Please design the outer closure for the gearbox that drives a vacuum's roller at 1000 rpm. Datum: motor axis at the case's rim; x toward the roller, z outward, mm.

- Case: outside radius 13.9 at x 0 and 14.3 at x 47.4 at its foot (z −14.2), and by its draft 0.15 less at the rim; inside 12.0 and 12.4 at the rim. Pilot holes for 2.2 screws at (14, 13.9) and (37, −13.2).
- Two 2 mm gear pins at x 13.8 and 27.45 end at z 2.8; gears reach z −0.4.
- The acetal output gear at x 47.4 has a 3.9 stub from z −0.4 to 2.0, which needs a bearing. Load 4.4 N running, 15 N stalled.
- The motor's pinion ends at z −6.8 and must stay on its shaft.
- The chassis begins at z 4.6.

Dust and hair surround it. 50,000 a year.

The output gear's stub decides the material. With PA6 the acetal stub can run directly in the cover, and no bush is needed. The hole is 4.15 mm wide and 2.6 mm deep, and the stub bears on 2.0 mm of it behind the chamfer. Running pressure is 4.4 / (3.9 × 2.0) = 0.6 MPa at 0.2 m/s, which calls for grease; its wear is to be tested. The hole has a closed end: if it went right through the plate, dust and fine hair could get into the grease by the gap of 0.125 mm round the stub. It ends at z 2.3, 0.3 mm beyond the stub, in a 7 mm boss that rises to z 3.5, 1.1 mm short of the chassis.

The rest is a 2 mm plate from a two-part mould, set in by 0.15 mm from the outline of the case's foot, which makes it flush with the drafted rim. Two blind bosses take the pins and end at z 4.0, clear of the chassis. A lip 1.2 mm thick goes 4.5 mm into the case and guides the cover before the pins enter their seats. It is left out beside the output gear.

A 4 mm stud reaches inward to z −5.6, 1.2 mm from the pinion, and stops it from leaving the shaft. Two ears take the screws.

The model, in CadQuery:

```python
"""Roller case cover. The case's rim, z 0 in the brief, is at z 14.2 here; x and y are the same."""

import math
import cadquery as cq

DRAFT = 0.6
WALL = 2.0
SMALL_CLEAR = 2.5
PIN_SEAT = 2.05
PLANE_B = (7.8, 13.8)
CASE_RIM = 14.2
ROLLER_TRAIN = [(0.6, 12, 34), (0.7, 12, 27), (0.7, 27, 30)]  # 7.1 to 1
ROLLER_SHAFTS = [sum(m * (a + b) / 2 for m, a, b in ROLLER_TRAIN[:k]) for k in range(4)]
ROLLER_CASE_SCREWS = [(14, 13.9), (37, -13.2)]


def polar(r, angle, at=(0, 0)):
    return (at[0] + r * math.cos(math.radians(angle)), at[1] + r * math.sin(math.radians(angle)))


def tangents(a, ra, b, rb):
    """The outline of a band round two circles."""
    way = math.degrees(math.atan2(b[1] - a[1], b[0] - a[0]))
    off = math.degrees(math.acos((ra - rb) / math.dist(a, b)))
    return (
        cq.Workplane("XY")
        .moveTo(*polar(ra, way + off, a))
        .threePointArc(polar(ra, way + 180, a), polar(ra, way - off, a))
        .lineTo(*polar(rb, way - off, b))
        .threePointArc(polar(rb, way, b), polar(rb, way + off, b))
        .close()
        .val()
    )


def level(z):
    return cq.Workplane("XY", origin=(0, 0, z))


PIN_FOOT, PIN_L = 1, 16  # the pins are shut in between case and cover

ROLLER_OUT = (ROLLER_SHAFTS[-1], 0)
ROLLER_PINS = [(x, 0) for x in ROLLER_SHAFTS[1:3]]


def roller_case_outline(inset=0):
    return tangents((0, 0), 13.9 - inset, ROLLER_OUT, 14.3 - inset)


plate = (
    level(CASE_RIM)
    .placeSketch(cq.Sketch().face(roller_case_outline(0.15)))
    .extrude(WALL)
    .union(level(CASE_RIM).pushPoints(ROLLER_CASE_SCREWS).circle(4.8 / 2).extrude(WALL))
)

# A lip that enters the case's rim before the pins reach their seats.
lip_sketch = (
    cq.Sketch()
    .face(roller_case_outline(1.9 + 0.1))
    .face(roller_case_outline(1.9 + 1.3), mode="s")
    .push([((33 + 90) / 2, 0)])
    .rect(90 - 33, 40, mode="s")
    .reset()
    .push(ROLLER_CASE_SCREWS[:1])
    .rect(6, 9, mode="s")
    .reset()
)
lip = level(CASE_RIM).placeSketch(lip_sketch).extrude(-4.5, taper=1)

mouth = PLANE_B[1] + 0.1
body = (
    plate.union(lip)
    .union(level(mouth).pushPoints(ROLLER_PINS).circle(4.4 / 2).extrude(CASE_RIM - mouth))
    .union(level(mouth).pushPoints([ROLLER_OUT]).circle(7 / 2).extrude(CASE_RIM - mouth))
    .union(level(CASE_RIM + WALL).pushPoints(ROLLER_PINS).circle(4.6 / 2).extrude(2))
    # it keeps dust and hair out of the output gear's bearing
    .union(level(CASE_RIM + WALL).pushPoints([ROLLER_OUT]).circle(7 / 2).extrude(1.5))
    # it keeps the pinion on its shaft
    .union(level(CASE_RIM).circle(4 / 2).extrude(8.6 - CASE_RIM, taper=DRAFT))
    .cut(level(13).pushPoints(ROLLER_PINS).circle(PIN_SEAT / 2).extrude(PIN_FOOT + PIN_L + 0.1 - 13))
    .cut(level(13).pushPoints([ROLLER_OUT]).circle(4.15 / 2).extrude(CASE_RIM + WALL + 0.3 - 13))
    .cut(level(13).pushPoints(ROLLER_CASE_SCREWS).circle(SMALL_CLEAR / 2).extrude(17 - 13))
)

# A chamfer at the mouth of each blind hole
result = (
    body.edges("%CIRCLE")
    .filter(lambda e: abs(e.Center().z - mouth) < 0.01 and e.radius() < 2.1)
    .chamfer(0.3)
)
```
